We need 9,000 contacts a year that plug a 30 A, 600 V switch on to the round bars of an indoor busway, one for each of its three poles. The contact is pushed straight on to a 12.7 mm bar whose axis ends up 32.8 mm from the face on which the contact seats, and it must grip without tools and pull off again. An M6 brass stud through its centre holds it and takes the current, with a head 10 mm across and 6 mm high on the bar's side; the seat is a pocket 20.4 mm wide along the bar with 0.7 mm of depth to spare, in a cell 40 mm across the bar and 34 along it, and a separate steel spring will press on the outside of whatever grips the bar.

Gripping a round bar that arrives sideways calls for two sprung legs with an open mouth. The same strip must carry 30 A, so I chose mill-hardened beryllium copper, stamped, formed and silver-plated for a low contact resistance.

The legs are curved to the bar's radius and close just past its middle, so they draw the jaw home and resist its coming off. Free, they stand 1 mm a side inside the bar's surface. On 32 mm of leg, 20 mm wide and 0.8 thick, that gives 3 x 130,000 x 0.853 x 1 / 32³ = 10 N, before the steel spring helps. Strip of 0.5 mm would give a quarter of that.

The lips open to 14.1 mm and lead the bar in. The throat behind them is 8.7 mm, so each leg spreads 2 mm as the bar passes.

Both legs together carry 30 / 32 mm² = 0.9 A/mm². Its width fits the pocket, which keeps it square to the bar.

The part in FreeCAD (millimetres):

```python
"""Bus jaw."""

import FreeCAD as App
import Part
from FreeCAD import Vector
from math import asin, atan2, degrees, sqrt

BAR_D = 12.7
BAR_DEPTH = 32
JAW_W, JAW_FOOT, JAW_PINCH = 20, 6.5, 1
STRIP = 0.8
STRIP_R = 1.6
M6 = 6.6


def way(v):
    return degrees(atan2(v.y, v.x))


def turned(v, angle):
    """Turns a vector in the XZ plane, from +x towards +z."""
    return App.Rotation(Vector(0, -1, 0), angle).multVec(v)


def fold(start, t, *steps):
    """Draws the section of a strip from an edge: for each step (angle, inside radius, length) a bend and a flat.
    A bend goes upward if the angle is positive. Gives the edges, with the one at its end."""
    edges = []
    low, along = start, Vector(1, 0, 0)
    for angle, r, length in steps:
        up = turned(along, 90)
        centre = low + up * (t + r if angle > 0 else -r)
        along = turned(along, angle)
        ends = []
        for p in (low, low + up * t):
            middle = centre + turned(p - centre, angle / 2)
            bent = centre + turned(p - centre, angle)
            end = bent + along * length
            edges.append(Part.Arc(p, middle, bent).toShape())
            edges.append(Part.LineSegment(bent, end).toShape())
            ends.append(end)
        low = ends[0]
    edges.append(Part.LineSegment(*ends).toShape())
    return edges


def tangent(foot, t, r, centre, seat):
    """Angle and length of the leg that runs from a bend at the end of a foot to a circle."""
    span = Vector(centre[0], centre[1], 0) - Vector(foot, t + r, 0)
    return way(span) - degrees(asin((seat - r) / span.Length)), sqrt(span.Length**2 - (seat - r) ** 2)


def spring_clip(d, rise, pinch, foot, width, hole):
    """Two legs, curved to a round of diameter d, that close past its middle and end in flared lips."""
    angle, leg = tangent(foot, STRIP, STRIP_R, (-pinch, STRIP + rise), d / 2)
    y = -width / 2
    edges = Part.makePolygon([
        Vector(foot, y, 0),
        Vector(0, y, 0),
        Vector(0, y, STRIP),
        Vector(foot, y, STRIP),
    ]).Edges
    edges += fold(Vector(foot, y, 0), STRIP, (angle, STRIP_R, leg), (112 - angle, d / 2, 1), (-57, STRIP_R, 4))
    section = Part.Face(Part.Wire(Part.sortEdges(edges)[0]))
    half = section.extrude(Vector(0, width, 0))
    clip = half.fuse(half.mirror(Vector(0, 0, 0), Vector(1, 0, 0))).removeSplitter()
    return clip.cut(Part.makeCylinder(hole / 2, STRIP + 2, Vector(0, 0, -1)))


BUS_JAW = (BAR_D, BAR_DEPTH, JAW_PINCH, JAW_FOOT, JAW_W, M6)

result = spring_clip(*BUS_JAW)
Part.show(result)
```
